Design one half of the body of a model aircraft's retract drive; a cover closes it at z = 0. Datum is the leg's pivot, x toward the motor, y out of the wing.

It carries a 6.97 mm pivot, 21 mm long, and a 13 mm wide trunnion swinging from +y to +x. Locked, it pushes toward +y at y=-6.9, beyond x=±14.1. On y=-12 lie a screw (6 mm collar and washers, x 18.3 to 23; 2.1 mm tip, x -16.7 to -19.1), a 10x12 mm gearbox (x 24.2 to 33.2), its 15 mm can, and a nut sliding to x=±13.75 on 3.5 mm journals, 2.6 over flats, ending 8.8 mm out. A 15x0.8 mm board lies at y=-19.2, x -16.6 to 44.5. The mounting plate sits on y=5.5; two 2 mm tapping screws hold it to this half, 5.5 mm deep, at x=-13.5 and 10.5, 6.1 and 9.75 mm from the middle. The motor's lead plugs in on the board at x=20.5, below the screw's collar. Three 1.1 mm wires leave side by side along the floor, through the end at x=53. A 16x9 mm label lies across the joint at x=37, on the side toward +y.

Room: 13 mm beside the middle, 30 mm deep, 85 mm long. Landings put 3.2 N m on the leg. Greased, dusty; 6,000 a year.

The drive is centred on z = 0, so I open the body there: each piece lies down into its pocket and one pull of the mould forms them all. Only the two holes for the mounting plate's screws run along y, across the pull, and need side cores. At 6,000 a year a mould pays, and PA6-GF30 is stiff enough for the seats. A backward landing load gives 3,200 / 17 = 190 N on the pivot's seat, about 7 MPa.

Side walls are 1.5 mm, rim and ribs 1.2 mm. The pivot's seat is 7.02 mm, reamed, in a boss that stands 0.1 mm off the trunnion. The nut's groove is blind and 2.8 mm wide for the 2.6 mm flats, and ledges at y = -6.9 take the locked trunnion. Of the motor, only the gearbox is held lengthwise, with 0.25 mm of room; the can lies in cradles. Two 1.4 mm pegs locate the cover, and five cored holes take its tapping screws.

The part in build123d (millimetres):

```python
"""Housing case."""

import functools
import math
from build123d import *

HEAD_X, SHOULDER_X, TAIL_X = -21, 15.5, 53
TOP_Y, BACK_Y = 5.5, -20.5
HEAD_HALF, TAIL_HALF = 10.5, 9
WALL, SKIN = 1.2, 1.5  # rim and ribs, side walls
DRAFT, CORE_DRAFT = 1, 0.6
FIT, CHAMFER = 0.1, 0.3  # round what lies in a moulded pocket; lead-ins
SHOULDER_R, BACK_CHAMFER = 2.5, 0.8
NECK_X, NECK_L = 19.5, 1.5  # the tail narrows here
BEVEL_DEEP, BEVEL_WIDE = 4.7, 2.3  # along the tail's upper edges
SCREW_Y = -12  # lead screw and motor, behind the pivot
MOTOR_X = 24.2
MOTOR_W, MOTOR_H, GEARBOX_L, CAN_L = 12, 10, 9, 15
MOTOR_BOSS_D = 4
MOTOR_END_X = MOTOR_X + GEARBOX_L + CAN_L
GEARBOX_END_X = MOTOR_X + GEARBOX_L + 0.25  # only the gearbox is held lengthwise: the can's end is free
CRADLE_X, CRADLE_Z, CRADLE_Y = MOTOR_END_X - 7, 4.7, SCREW_Y - 4.2  # the motor's plug and lead pass under the cradles
FLOOR_Y = BACK_Y + WALL
LEDGE_Y = SCREW_Y + MOTOR_H / 2 + FIT  # over the motor; the fork's prongs stop under it
TAIL_Y = LEDGE_Y + WALL
NOTCH_Y = -4.8  # the shoulder is open above this, for the folded leg
CASE_SCREW_L = 13
CASE_PILOT = 1.15
CASE_BOSS_R = 1.7
CASE_COLLAR_R = 2.3
SCREW_INSET, LOW_ROW_Y, HIGH_ROW_Y = 2.5, -16.3, -8
HEAD_SEAT, TAIL_SEAT, BEVEL_SEAT = 9.2, 7.7, 6.9
CASE_SCREWS = [
    (HEAD_X + SCREW_INSET, LOW_ROW_Y, HEAD_SEAT, (180, 270)),
    (HEAD_X + SCREW_INSET, -1.7, HEAD_SEAT, (180,)),
    (17.2, HIGH_ROW_Y, HEAD_SEAT, (0, 90)),
    (TAIL_X - SCREW_INSET, LOW_ROW_Y, TAIL_SEAT, (0, 270)),
    (TAIL_X - SCREW_INSET, HIGH_ROW_Y, BEVEL_SEAT, (0, 90)),
]
PEGS, PEG_D, PEG_H = [(-19, 3.5), (21.2, -7.3)], 1.4, 1.5  # locate the halves
FLANGE_SCREWS = [(-13.5, 6.1), (10.5, 9.75)]  # x, and z to each side
FLANGE_PILOT = 1.6
FLANGE_PILOT_DEEP = 6.2
FLANGE_BOSS_R = 2.1
LABEL_X = 37
RECESS_L, RECESS_DEEP = 17.5, 0.2
TRUNNION_W = 13
HUB_R = 5.5
SEAM_H = 0.1
CHEEK_Z, SEAT_Z = TRUNNION_W / 2 + 2 * FIT, TRUNNION_W / 2 + FIT  # the side walls' ribs, and their pivot bosses
PRONG_ROOT_X = 13.8
LEDGE_X = PRONG_ROOT_X + 0.3
PIVOT_SEAT = 7.02
COUPLER_D = 6
COUPLER_L = 3.4
END_FLOAT = 0.15
WASHER_BORE, WASHER_T = 3.2, 0.5
COUPLER_X = MOTOR_X - WALL - WASHER_T - END_FLOAT
THRUST_BOX_X = COUPLER_X - COUPLER_L - END_FLOAT - WASHER_T - WALL
TIP_D = 2.1
TIP_RIB_X = -17.2
NUT_STOP = 14.5
JOURNAL_D = 3.5
JOURNAL_FLATS = 2.6
GROOVE_W = JOURNAL_FLATS + 2 * FIT  # a running fit between moulded, drafted rails
BOARD_X0, BOARD_X1, BOARD_W, BOARD_T = -16.6, 44.5, 15, 0.8
BOARD_Y = FLOOR_Y + FIT
BOARD_LUGS = (-12, 12)
WIRE_D = 1.1
GRIP_X, GRIP_L, GRIP_GAP = 50.5, 1, 0.9  # a bead that pinches the lead where it leaves
UP = (Align.CENTER, Align.CENTER, Align.MIN)


def span(x0, x1, y0, y1, r=0, mode=Mode.ADD):
    """A rectangle between its edges, in the open sketch."""
    with Locations(((x0 + x1) / 2, (y0 + y1) / 2)):
        if r:
            RectangleRounded(x1 - x0, y1 - y0, r, mode=mode)
        else:
            Rectangle(x1 - x0, y1 - y0, mode=mode)


def corners(sketch, *points):
    """The corners of a sketch that lie nearest to these points."""
    return [min(sketch.vertices(), key=lambda v: math.dist((v.X, v.Y), p)) for p in points]


def tail_relief(inset):
    """What narrows and bevels the tail, on the outside or, inset by a wall, on the inside."""
    slope = Vector(0, -BEVEL_DEEP, BEVEL_WIDE)
    start = NECK_X - 1.5 * inset
    with BuildPart() as relief:
        with BuildSketch(Plane.XZ):
            Polygon((start, HEAD_HALF - inset), (start + NECK_L, TAIL_HALF - inset), (60, TAIL_HALF - inset), (60, 14), (start, 14), align=None)
        extrude(amount=25, both=True)
        with BuildSketch(Plane((0, TAIL_Y, TAIL_HALF - BEVEL_WIDE), x_dir=(1, 0, 0), z_dir=slope)):
            Polygon((NECK_X + 2.5, -inset), (60, -inset), (60, 4), (NECK_X - 1.5, 4), align=None)
        extrude(amount=slope.length + 1, both=True)
    return relief.part


def screw_bosses(screws, radius):
    """Round bosses, each tied to the walls next to it."""
    with BuildSketch() as bosses:
        for x, y, _, ties in screws:
            with Locations((x, y)):
                Circle(radius)
                for angle in ties:
                    with Locations(Rot(0, 0, angle)):
                        span(0, 4, -radius, radius)
    return bosses.sketch


@functools.cache
def housing_outside():
    """The outer body of the half at +z."""
    recess = [(LABEL_X + s * (RECESS_L / 2 + k * RECESS_DEEP), TAIL_Y - (1 - k) * RECESS_DEEP) for s, k in ((1, 1), (1, 0), (-1, 0), (-1, 1))]
    boss_x, boss_z = FLANGE_SCREWS[1]
    with BuildPart() as body:
        with BuildSketch() as outline:
            Polygon((HEAD_X, BACK_Y), (TAIL_X, BACK_Y), (TAIL_X, TAIL_Y), *recess, (SHOULDER_X, TAIL_Y), (SHOULDER_X, TOP_Y + 2), (HEAD_X, TOP_Y + 2), align=None)
            fillet(corners(outline, (SHOULDER_X, TAIL_Y)), SHOULDER_R)
            fillet(corners(outline, (HEAD_X, BACK_Y), (TAIL_X, BACK_Y), (TAIL_X, TAIL_Y)), 0.9)
        extrude(amount=HEAD_HALF, taper=DRAFT)
        add(tail_relief(0), mode=Mode.SUBTRACT)
        for start, half in ((HEAD_X, HEAD_HALF), (NECK_X + NECK_L, TAIL_HALF)):  # broken edge along the back
            with BuildSketch(Plane.YZ.offset(start)):
                Polygon((BACK_Y, half - BACK_CHAMFER), (BACK_Y + 3, half - BACK_CHAMFER + 3), (BACK_Y, half + 3), align=None)
            extrude(amount=TAIL_X - start, mode=Mode.SUBTRACT)
        with BuildSketch(Plane.XY.offset(HEAD_HALF - 0.5)):  # boss of the outer flange screw
            span(boss_x - FLANGE_BOSS_R, boss_x + FLANGE_BOSS_R, TOP_Y - FLANGE_PILOT_DEEP - 1, TOP_Y + 1.5)
        extrude(amount=boss_z + FLANGE_BOSS_R - HEAD_HALF + 0.5, taper=DRAFT)
        fillet(body.edges().group_by(Axis.Z)[-1].filter_by(Axis.Y), 1.2)
        split(bisect_by=Plane.XZ.offset(-TOP_Y), keep=Keep.TOP)  # flat seat of the flange
    return body.part


@functools.cache
def housing_room(cover):
    """The room in the half at +z, between its ribs, rails and bosses."""
    deep = HEAD_HALF - SKIN
    skin = Plane.XY.offset(deep)
    inner_x, inner_top = HEAD_X + WALL, TOP_Y - WALL
    box_half, rail_half, groove_end = COUPLER_D / 2 + 2 * FIT, GROOVE_W / 2 + SKIN, NUT_STOP + JOURNAL_D / 2
    ledge = [(LEDGE_X, LEDGE_Y), (LEDGE_X, NOTCH_Y - 0.5), (SHOULDER_X - WALL, NOTCH_Y)]  # the down stop, close to the quadrant
    board_top = BOARD_Y + BOARD_T + 1.5 * FIT

    def stand(height):
        extrude(amount=height - deep, taper=CORE_DRAFT, mode=Mode.SUBTRACT)

    with BuildPart() as room:
        with BuildSketch() as outline:
            Polygon((inner_x, FLOOR_Y), (TAIL_X - WALL, FLOOR_Y), (TAIL_X - WALL, LEDGE_Y), *ledge, (SHOULDER_X - WALL, inner_top), (inner_x, inner_top), align=None)
        extrude(amount=deep, taper=CORE_DRAFT)
        add(tail_relief(SKIN), mode=Mode.SUBTRACT)
        # up to the parting: screw bosses, thrust box, rib of the screw's tip, up-stop ledge, peg block
        with BuildSketch(skin):
            add(screw_bosses(CASE_SCREWS, CASE_BOSS_R + FIT))
        stand(0)
        with BuildSketch(skin):
            span(THRUST_BOX_X, MOTOR_X + FIT, CRADLE_Y, TAIL_Y, 0.6)
        stand(0)
        with BuildSketch(skin):
            span(TIP_RIB_X - SKIN, TIP_RIB_X, LOW_ROW_Y, LEDGE_Y + 0.5)
        stand(0)
        with BuildSketch(skin):
            span(HEAD_X, -LEDGE_X, LEDGE_Y - FIT, TAIL_Y + FIT, 0.4)
            span(HEAD_X, PEGS[0][0] + 2, PEGS[0][1] - 2, TOP_Y + 1, 1.5)
        stand(0)
        if cover:
            for screw in CASE_SCREWS:  # collars under the counterbores
                with BuildSketch(skin):
                    add(screw_bosses([screw], CASE_COLLAR_R))
                stand(screw[2] - 1)
        # up to the trunnion's cheek: guide rails, pivot boss, its rib, lugs over the board
        with BuildSketch(skin):
            span(TIP_RIB_X - 0.6, THRUST_BOX_X + 0.6, SCREW_Y - rail_half, SCREW_Y + rail_half)
        stand(CHEEK_Z)
        with BuildSketch(skin):
            Circle(PIVOT_SEAT / 2 + SKIN)
            span(-PIVOT_SEAT / 2 - SKIN, PIVOT_SEAT / 2 + SKIN, 0, TOP_Y)
        stand(SEAT_Z)
        with BuildSketch(skin):
            span(-WALL / 2, WALL / 2, SCREW_Y + rail_half - 0.5, -PIVOT_SEAT / 2)
            for x in BOARD_LUGS:
                span(x - WALL / 2, x + WALL / 2, BACK_Y, SCREW_Y - rail_half + 0.5)
            span(BOARD_X1 - WALL, BOARD_X1 + FIT + WALL, BACK_Y, FLOOR_Y + 2.3)
        stand(CHEEK_Z)
        # pads beside the gearbox's plates, and two cradles of the can, of which the first stands behind the rear plate
        with BuildSketch(skin):
            for x0, x1 in ((MOTOR_X - 0.7, MOTOR_X + WALL), (GEARBOX_END_X - WALL, GEARBOX_END_X + WALL), (CRADLE_X - WALL / 2, CRADLE_X + WALL / 2)):
                span(x0, x1, CRADLE_Y, TAIL_Y)
        stand(CRADLE_Z)
        with BuildSketch(Plane.YZ.offset(MOTOR_X + GEARBOX_L)):
            with Locations((SCREW_Y, 0)):
                Circle(MOTOR_W / 2 + FIT)
            span(BACK_Y, 0, -MOTOR_W, CRADLE_Z - 0.5, mode=Mode.SUBTRACT)
        extrude(amount=CAN_L - 3)
        for x, z in FLANGE_SCREWS:
            with BuildSketch(skin):
                span(x - FLANGE_BOSS_R, x + FLANGE_BOSS_R, TOP_Y - FLANGE_PILOT_DEEP - 1, TOP_Y)
            stand(z - FLANGE_BOSS_R)
        # pockets: gearbox, board, thrust collar, lead
        for edges, height in (
            ((MOTOR_X, GEARBOX_END_X, SCREW_Y - MOTOR_H / 2 - FIT, LEDGE_Y), MOTOR_W / 2 + 0.05),
            ((BOARD_X0 - FIT, BOARD_X1 + FIT, FLOOR_Y, board_top), BOARD_W / 2 + FIT),
            ((THRUST_BOX_X + WALL, MOTOR_X - WALL, SCREW_Y - box_half, SCREW_Y + box_half, 0.4), TAIL_HALF - SKIN - FIT),
            ((MOTOR_END_X, TAIL_X + 1, FLOOR_Y, FLOOR_Y + WALL), 1.5 * WIRE_D + 0.05),
        ):
            with BuildSketch():
                span(*edges)
            extrude(amount=height, taper=CORE_DRAFT)
        with BuildSketch():  # the trunnion's opening
            span(-HUB_R - SEAM_H - 2 * FIT, NECK_X, NOTCH_Y, TOP_Y + 1)
        extrude(amount=SEAT_Z, taper=CORE_DRAFT)
        with BuildSketch():  # grips the lead
            span(GRIP_X - GRIP_L / 2, GRIP_X + GRIP_L / 2, FLOOR_Y + GRIP_GAP, FLOOR_Y + 2 * WALL, 0.3)
        extrude(amount=2 * WIRE_D, mode=Mode.SUBTRACT)
        with BuildSketch(Plane.XY.offset(CHEEK_Z)):  # groove of the nut
            span(-groove_end, groove_end, SCREW_Y - GROOVE_W / 2, SCREW_Y + GROOVE_W / 2, 0.5)
        extrude(amount=deep - CHEEK_Z, taper=CORE_DRAFT)
        # lead-ins: thrust washers, gearbox in front and behind, nut, board
        for z, edges in (
            (0, (THRUST_BOX_X + WALL - CHAMFER, MOTOR_X - WALL + CHAMFER, SCREW_Y - 2.7, SCREW_Y + 2.7)),
            (0, (MOTOR_X - CHAMFER, MOTOR_X + 2, CRADLE_Y - 1, LEDGE_Y - FIT)),
            (CRADLE_Z, (GEARBOX_END_X - 2, GEARBOX_END_X + CHAMFER, CRADLE_Y - 1, LEDGE_Y - FIT)),
            (CHEEK_Z, (-groove_end - CHAMFER, groove_end + CHAMFER, SCREW_Y - GROOVE_W / 2 - CHAMFER, SCREW_Y + GROOVE_W / 2 + CHAMFER)),
            (CHEEK_Z, (BOARD_X0 + 1, BOARD_X1 + FIT + CHAMFER, BOARD_Y + FIT, board_top + CHAMFER)),
        ):
            with BuildSketch(Plane.XY.offset(z)):
                span(*edges)
            extrude(amount=1.5 * CHAMFER, taper=45)
        # half-round seats of the screw's tip and neck, and of the gearbox's boss
        for x0, x1, d in ((TIP_RIB_X - 2, TIP_RIB_X + 0.5, TIP_D + 2 * FIT), (THRUST_BOX_X - 0.5, THRUST_BOX_X + 2, WASHER_BORE), (MOTOR_X - 2, MOTOR_X + 0.5, MOTOR_BOSS_D + 2 * FIT)):
            with BuildSketch(Plane.YZ.offset(x0)):
                with Locations((SCREW_Y, 0)):
                    Circle(d / 2)
                span(BACK_Y, 0, -d, 0, mode=Mode.SUBTRACT)
            extrude(amount=x1 - x0)
        with Locations((0, 0, SEAT_Z)):  # the pivot's seat
            Cylinder(PIVOT_SEAT / 2, HEAD_HALF, align=UP)
            Cone(PIVOT_SEAT / 2 + CHAMFER, PIVOT_SEAT / 2, CHAMFER, align=UP)
    return room.part


def flange_pilots():
    """The cored holes of the flange screws, in the half at +z."""
    with BuildPart() as pilots:
        with BuildSketch(Plane.XZ.offset(-TOP_Y)):
            with Locations(*FLANGE_SCREWS):
                Circle(FLANGE_PILOT / 2 + 0.03)
        extrude(amount=FLANGE_PILOT_DEEP, taper=CORE_DRAFT)
    return pilots.part


with BuildPart() as case:
    add(housing_outside())
    add([housing_room(False), flange_pilots()], mode=Mode.SUBTRACT)
    for x, y, seat, _ in CASE_SCREWS:
        with BuildSketch():
            with Locations((x, y)):
                Circle(CASE_PILOT / 2 + 0.02)
        extrude(amount=CASE_SCREW_L - seat + 0.8, taper=CORE_DRAFT, mode=Mode.SUBTRACT)
    with BuildSketch():
        with Locations(*PEGS):
            Circle(PEG_D / 2)
    extrude(amount=-PEG_H, taper=DRAFT)
    chamfer(case.edges().group_by(Axis.Z)[0], CHAMFER)
    mirror(about=Plane.XY, mode=Mode.REPLACE)

result = case.part
```
